At both ends of a trunking joint's steel sleeve, a part fitted by hand must keep a sponge ring pressed round the entering length, to IP55 and IK08. From the trunking's axis, the sleeve is 99 mm high with 6 mm corners, reaches 20 mm forward and 16.5 mm back, has a front face sunk to 14.55 mm over 82 mm of height, and has a 3.5 x 13 mm slot in each 0.8 mm top and bottom wall, 2.5 to 6 mm from the rim and centred 2 mm forward. The length, 92 x 27.5 mm with 3 mm corners, may sit up to 0.4 mm back until the sleeve's screws draw it forward against the inside of the sunk face; the sponge, 8 mm long from 2 mm inside the rim and 5.1 mm thick in front and behind, needs 25 to 40% squeeze, screws begin 7 mm inside the rim and rivet heads 14 mm outside, and 10,000 are needed a year.

The sponge pushes outward all round, so the frame is an unbroken ring, injection moulded in PA6-GF30 V0. It leaves 3.1 mm for the 5.1 mm sponge in front and behind, a squeeze of 39%. Those long sides would bow most, so they are 4 mm thick. At the 1.5 mm of the short walls they would give several times as much. I estimate that they still give 0.65 mm, which leaves 26% in the middle; this is to be tested.

Barbs 12 mm wide on the two short walls enter the slots by 0.7 mm. A 20 mm window in the end wall beside each barb lets the short wall spring, and lets the mould form the barb without a slide.

The mouth is 92.7 x 28.2 mm and set 0.2 mm back, so 0.15 mm remains at either limit of the length's play. A 0.8 mm chamfer and three tabs at the back lead the length in.

CAD program (CadQuery, mm):

```python
"""End frame. An unbroken ring, which keeps the seal pressed on the length.

x runs outward from 6 mm inside the sleeve's rim; y runs back and z up from the trunking's axis.
"""

import math

import cadquery as cq

HEIGHT, DEPTH, CORNER = 92, 27.5, 3  # mates with the range's straight lengths; IEC 61439-6 leaves the section to the maker
BACK = DEPTH / 2
DRAFT = 0.5
SLEEVE_H = 99
SLEEVE_T = 0.8
SLEEVE_BACK = 16.5
RAIL_FRONT, RAIL_R, RECESS_H = -20, 6, 82
SLIDE = 0.4  # a length slides in with this play, then the sleeve's screws draw it forward onto the sunk face
FRAME_L = 13.5
FRAME_WALL = 1.5
FRAME_FLOOR = -16.5
FRAME_FIT = 0.35
FRAME_BAR = 2.5  # added to the long sides, which back the seal
MOUTH_LEAD = 0.8
FRAME_TABS, TAB_L = [(24, 40), (2, 17), (-40, -7)], 2
BARB_X, BARB_L, BARB_W, BARB_H, BARB_Y, BARB_SPAN = 0.5, 3, 12, 0.7, -2, 20  # they clip the frames on


def sleeve_section(grow, floor):
    """The sleeve's outline, two round rails beside a sunk face, made larger by grow."""
    half = RECESS_H / 2 - grow
    outline = (
        cq.Sketch()
        .push([((SLEEVE_BACK + RAIL_FRONT) / 2, 0)])
        .rect(SLEEVE_BACK - RAIL_FRONT + 2 * grow, SLEEVE_H + 2 * grow)
        .reset()
        .vertices()
        .fillet(RAIL_R + grow)
        .reset()
        .push([(floor - grow - DEPTH / 2, 0)])
        .rect(DEPTH, 2 * half, mode="s")
        .reset()
    )
    for y, radius in (
        (RAIL_FRONT - grow, min(2 * SLEEVE_T + grow, 2)),
        (floor - grow, max(SLEEVE_T - grow, 0.5)),
    ):
        step = cq.selectors.BoxSelector((y - 0.1, -half - 0.1, -1), (y + 0.1, half + 0.1, 1))
        outline = outline.vertices(step).fillet(radius).reset()
    return outline


def barb_windows():
    """The room behind an end frame's two barbs; the wall springs over this span."""
    height = SLEEVE_H + 2 * FRAME_FIT
    spread = 2 * FRAME_L * math.tan(math.radians(DRAFT))
    return (
        cq.Workplane("YZ", origin=(BARB_X + BARB_L, BARB_Y, 0))
        .rect(BARB_SPAN, height)
        .workplane(offset=FRAME_L)
        .rect(BARB_SPAN + spread, height + spread)
        .loft(ruled=True)
    )


top = SLEEVE_H / 2 + FRAME_FIT

frame = (
    cq.Workplane("YZ")
    .placeSketch(sleeve_section(FRAME_FIT + FRAME_WALL, FRAME_FLOOR))
    .extrude(FRAME_L, taper=DRAFT)
    .faces(">X")
    .edges()
    .fillet(1.5)
)

bar_section = (
    cq.Sketch()
    .rect(SLEEVE_BACK - FRAME_FLOOR + 2 * (FRAME_FIT + FRAME_WALL + FRAME_BAR), RECESS_H)
    .vertices()
    .fillet(1)
)
bars = (
    cq.Workplane("YZ", origin=(0, (SLEEVE_BACK + FRAME_FLOOR) / 2, 0))
    .placeSketch(bar_section)
    .extrude(FRAME_L - FRAME_WALL / 2, taper=DRAFT)
)
frame = frame.union(bars)

# thumb pad
pad = (
    cq.Workplane("XZ", origin=(0, FRAME_FLOOR - FRAME_FIT - FRAME_BAR - FRAME_WALL / 2, 0))
    .ellipse(7, 5)
    .extrude(FRAME_WALL)
    .intersect(cq.Workplane("XY").box(20, 100, 20, centered=(False, True, True)))
)
frame = frame.union(pad)

cavity = (
    cq.Workplane("YZ")
    .placeSketch(sleeve_section(FRAME_FIT, FRAME_FLOOR))
    .extrude(FRAME_L - FRAME_WALL, taper=DRAFT)
)
frame = frame.cut(cavity)

# the mouth takes the 92 x 27.5 section
mouth = (
    cq.Workplane("YZ", origin=(0, SLIDE / 2, 0))
    .rect(DEPTH + 2 * FRAME_FIT, HEIGHT + 2 * FRAME_FIT)
    .extrude(FRAME_L)
    .edges("|X")
    .fillet(CORNER + FRAME_FIT)
)
frame = frame.cut(mouth)
mouth_rim = cq.selectors.BoxSelector(
    (FRAME_L - 0.1, -DEPTH / 2 - 1, -HEIGHT / 2 - 1),
    (FRAME_L + 0.1, DEPTH / 2 + 1, HEIGHT / 2 + 1),
    boundingbox=True,
)
frame = frame.faces(">X").edges(mouth_rim).chamfer(MOUTH_LEAD)

# tabs that lead the length in
for low, high in FRAME_TABS:
    tab = (
        cq.Workplane("YZ", origin=(FRAME_L, BACK + SLIDE / 2 + FRAME_FIT + MOUTH_LEAD, low))
        .rect(FRAME_WALL, high - low, centered=False)
        .extrude(TAB_L, taper=8)
    )
    frame = frame.union(tab)

barbs = (
    cq.Workplane("XZ", origin=(0, BARB_Y, 0))
    .polyline([(BARB_X, top), (BARB_X + BARB_L, top - FRAME_FIT - BARB_H), (BARB_X + BARB_L, top)])
    .close()
    .extrude(BARB_W / 2, both=True)
)
frame = frame.union(barbs).union(barbs.mirror("XY"))

result = frame.cut(barb_windows())
```
